Four posts hold the equipment deck of an indoor wheeled robot above its base plate, with the battery between them.

- Plate and deck are 110 mm apart. Other supports of the same length stand nearby, so the posts must match in length.
- Below is a 10 mm steel plate, above a 4 mm steel deck. Each has a 9 mm hole on the post's axis.
- The battery tray's side runs 14 mm from the axis.
- A hard push on the robot puts up to 500 N, up or down, into one post, on top of 60 N of standing weight.
- The deck must come off for service while the posts stay on the plate.
- Dry indoor air.
- 240 a year.

The load is small: 560 N on a 20 mm bar with an 8 mm thread in it is 560 / 264 mm² = 2 MPa. The end faces decide the diameter. Round a 9 mm hole, a 20 mm post with its edge chamfered to 19 mm leaves a ring 5 mm wide to stand square on, and it clears the battery tray by 4 mm.

Both ends are tapped M8, 20 mm deep. An M8 x 25 screw through the plate reaches 15 mm in, and an M8 x 20 through the deck 16 mm, so neither bottoms. Either end can be undone alone.

Facing, chamfering and tapping are all the work there is, so I choose free-cutting steel bar on a lathe. Facing sets the 110 mm length. Zinc plating is enough for dry rooms.

The model, in build123d:

```python
"""Post."""

from functools import cache
from build123d import *

POST_D = 20
POST_L = 110
POST_THREAD = 20


def turned(profile):
    """A solid of revolution about z from (diameter, z) corners."""
    with BuildPart() as part:
        with BuildSketch(Plane.XZ):
            Polygon(*[(d / 2, z) for d, z in profile], align=None)
        revolve(axis=Axis.Z)
    return part.part


def pillar(d, thread, depth):
    """Stands between chassis plate and deck, tapped at both ends."""
    return turned([(0, depth), (thread, depth), (thread, 0), (d - 1, 0), (d, 0.5), (d, POST_L - 0.5), (d - 1, POST_L), (thread, POST_L), (thread, POST_L - depth), (0, POST_L - depth)])


@cache
def make_post():
    return pillar(POST_D, 8, POST_THREAD)


result = make_post()
```
